Four small wheels keep the lower runs of a robot's two rubber tracks from rising into the battery housing. Each turns on a fixed ABS post.

Measured inward from the inner face of the plate that closes the post's end:
- the post is 4.2 mm across at 0 and grows by 0.6 degrees a side;
- the battery housing's end wall is at 10.5 mm;
- the belt's guide groove, 2.8 mm wide between 1.2 mm teeth, is centred at 9.2 mm.

Measured from the post's axis:
- the belt's inner face is 7.4 mm below;
- a like wheel's axis is 18 mm away along the track;
- another 4.2 mm post is 10.6 mm above.

The belt runs at 0.4 m/s. A person leaning on the robot puts about 26 N on a wheel. No grease. 200,000 a year.

The wheel has to touch the belt only in its groove, so it is a narrow disc on a long hub. The disc is 14.8 mm across and 2.2 mm wide, which leaves 0.3 mm on each side in the groove and clears the post above.

Acetal on an ABS post runs dry. The 26 N comes in at the disc, whose middle lies only 0.8 mm from the chamfer at the bore's inner end, so about 2.4 mm of the 10.1 mm bore carries it, at a peak of 2 x 26 / (2.4 x 4.4) = 4.9 MPa. Both plastics stand that while someone leans. As the robot drives, its own weight puts about 1 N on a wheel, and the peak is 0.2 MPa.

The bore widens inward at the same 0.6 degrees as the post, about 0.25 mm larger all along, so the two lie parallel. A chamfer at the inner mouth helps it onto the post.

The hub runs out to 0.2 mm from the closing plate, and the disc stops 0.2 mm from the battery housing. Those two faces keep the wheel in line with the groove and no clip is needed. The part is injection moulded, with a pin gate on the disc's face toward the closing plate, 5 mm from the axis. There the stub clears hub and belt teeth; on the rim it would knock on the belt at each turn.

The part in OpenSCAD (millimetres):

```openscad
// Road wheel, about the post's axis, which is x. The closing plate's inner face is at x = 46.4, and inward is -x.

$fn = 96;
eps = 0.01;

DRAFT = 1; // degrees
FINE_DRAFT = 0.6; // degrees; on deep hidden faces
BOSS = 4.2;
LEAD_IN = 0.3;
BELT_R = 12.7;
GUIDE_X = 37.2;
GUIDE_W = 2.2;
OUTRIGGER_X = 46.4;
POST_Z = 5.3;

start = GUIDE_X - GUIDE_W / 2;
end = OUTRIGGER_X - 0.2;
wheel_r = BELT_R - 0.02 - POST_Z;

// A post or a hole along x, d across at `x`, that narrows along `way` (1 or -1) by the draft (widens, if negative).
module rod(x, way, d, length, draft = 0) {
    translate([x, 0, 0])
        rotate([0, 90 * way, 0])
            cylinder(d1 = d, d2 = d - 2 * length * tan(draft), h = length);
}

// The chamfer at the mouth of a bore that opens towards -x.
module lead_in(x, d) {
    rod(x - eps, 1, d + 2 * LEAD_IN + 2 * eps, 2 * LEAD_IN + eps, 45);
}

// The rim, with both its edges chamfered.
module rim() {
    hull() {
        rod(start, 1, 2 * (wheel_r - LEAD_IN), GUIDE_W);
        rod(start + LEAD_IN, 1, 2 * wheel_r, GUIDE_W - 2 * LEAD_IN);
    }
}

module wheel() {
    difference() {
        union() {
            rim();
            rod(end, -1, BOSS + 3, end - GUIDE_X, -DRAFT);
        }
        rod(OUTRIGGER_X, -1, BOSS + 0.25, 12, -FINE_DRAFT);
        lead_in(start, BOSS + 0.45);
    }
}

wheel();
```
